Three 10 A contacts have to be joined to one 30 A contact inside a moulded solar connector, and this part does it. Keep it below 4 A/mm² even if the full 30 A crossed it.

Each contact ends in a 6.8 mm round head with a slot 1.5 mm wide and 3 mm deep that straddles your part. Put x = 0 at the slot floors of the three incoming contacts, which sit at y = 0 and ±20.5 mm. The outgoing contact faces them at y = 0, with its slot floor at x = 7.5. The heads must find their own position sideways.

Two fixing holes, 5.2 mm across, pass through the plastic at x = -2, y = ±10.25. Leave at least 1.5 mm round them. To keep the plastic cover thick enough, stay within y = ±25.3 and x = 9.5. Yearly need: 200,000.

The slots fix the thickness at 1.5 mm, and a flat outline at this volume is a blanking job. I use copper strip, of a deoxidised grade because the contacts are welded on, tumble the blanks and tin them after welding.

A spine 6 mm wide gives 9 mm², so 30 A would be 3.3 A/mm²; in service each side carries only 10 A. The spine starts at x = 2.5, behind the fixing holes, which leaves 1.9 mm of plastic there. Three lugs, 9.4 mm wide, reach forward to the incoming contacts without coming near the holes.

Every contact sits in a notch 1 mm deep and 6.8 mm wide at its floor, which centres the head. The notch flares by 0.3 mm a side so the head finds its way in. Outside corners are rounded. The bar ends at y = ±25.2 and x = 8.5, inside the plastic's limits.

The model, in OpenSCAD:

```openscad
// Busbar. Here x = 0 is the middle of the spine's width, 5.5 mm behind the slot floors of the incoming contacts, where the brief has its x = 0.

$fn = 96;

LENGTH = 104;
PITCH = 20.5;
PORTS = [-PITCH, 0, PITCH];
GAP = 2;
TAIL_L = 12;
RECEPTACLE_L = 34;
NOSE_L = 22.5;
PLUG_L = 12;
BARREL_L = 23;
BAR_W = 6;
BAR_T = 1.5;
BAR_CORNER = 0.5;
BAR_COVER = 2.5;
LUG_W = 9.4;
BED_DEPTH = 1;  // a notch in the busbar centres each contact
BED_FLARE = 0.3;
HEAD_R = 3.4;
HEAD_L = 5;
LAP = 3;
BODY_X = RECEPTACLE_L + GAP;
PLUG_X = LENGTH - NOSE_L;
BAR_X = BODY_X + BARREL_L - BAR_COVER - BAR_W / 2;
PIN_X = RECEPTACLE_L + TAIL_L;
SOCKET_X = PLUG_X - PLUG_L - TAIL_L;

function bed(floor_x, edge, y, way) =
    let (mouth = HEAD_R + BED_FLARE)
    [[edge, y - way * mouth, BAR_CORNER], [floor_x, y - way * HEAD_R, 0],
     [floor_x, y + way * HEAD_R, 0], [edge, y + way * mouth, BAR_CORNER]];

// The two corners of a lug's side, from the spine to the front.
function lug_side(side, front) =
    [[abs(side) > PITCH ? BAR_W / 2 : -BAR_W / 2, side, 2 * BAR_CORNER],
     [front, side, BAR_CORNER]];

// A spine behind the mounting holes, with a notched lug for each pin and a notch for the socket: x, y and radius.
function busbar_corners() =
    let (pin_bed = PIN_X + HEAD_L - LAP - BAR_X,
         socket_bed = SOCKET_X - HEAD_L + LAP - BAR_X,
         front = pin_bed - BED_DEPTH)
    [
        each bed(socket_bed, BAR_W / 2, 0, -1),
        for (y = PORTS)
            let (left = lug_side(y - LUG_W / 2, front),
                 right = lug_side(y + LUG_W / 2, front))
            each [each left, each bed(pin_bed, front, y, 1), right[1], right[0]]
    ];

function unit(v) = v / norm(v);

// Points of the arc that rounds corner p between its neighbours a and b.
function corner_arc(a, p, b, r) =
    let (u = unit(a - p),
         v = unit(b - p),
         half = acos(u * v) / 2,
         centre = p + unit(u + v) * r / sin(half),
         from = p + u * r / tan(half) - centre,
         to = p + v * r / tan(half) - centre,
         start = atan2(from[1], from[0]),
         sweep = atan2(from[0] * to[1] - from[1] * to[0], from * to),
         steps = ceil($fn / 4))
    [for (i = [0 : steps])
        centre + r * [cos(start + sweep * i / steps), sin(start + sweep * i / steps)]];

function xy(corner) = [corner[0], corner[1]];

module rounded_polygon(corners) {
    n = len(corners);
    polygon([
        for (i = [0 : n - 1])
            let (p = xy(corners[i]), r = corners[i][2])
            each (r > 0
                ? corner_arc(xy(corners[(i + n - 1) % n]), p, xy(corners[(i + 1) % n]), r)
                : [p])
    ]);
}

module busbar() {
    linear_extrude(height = BAR_T, center = true)
        rounded_polygon(busbar_corners());
}

busbar();
```
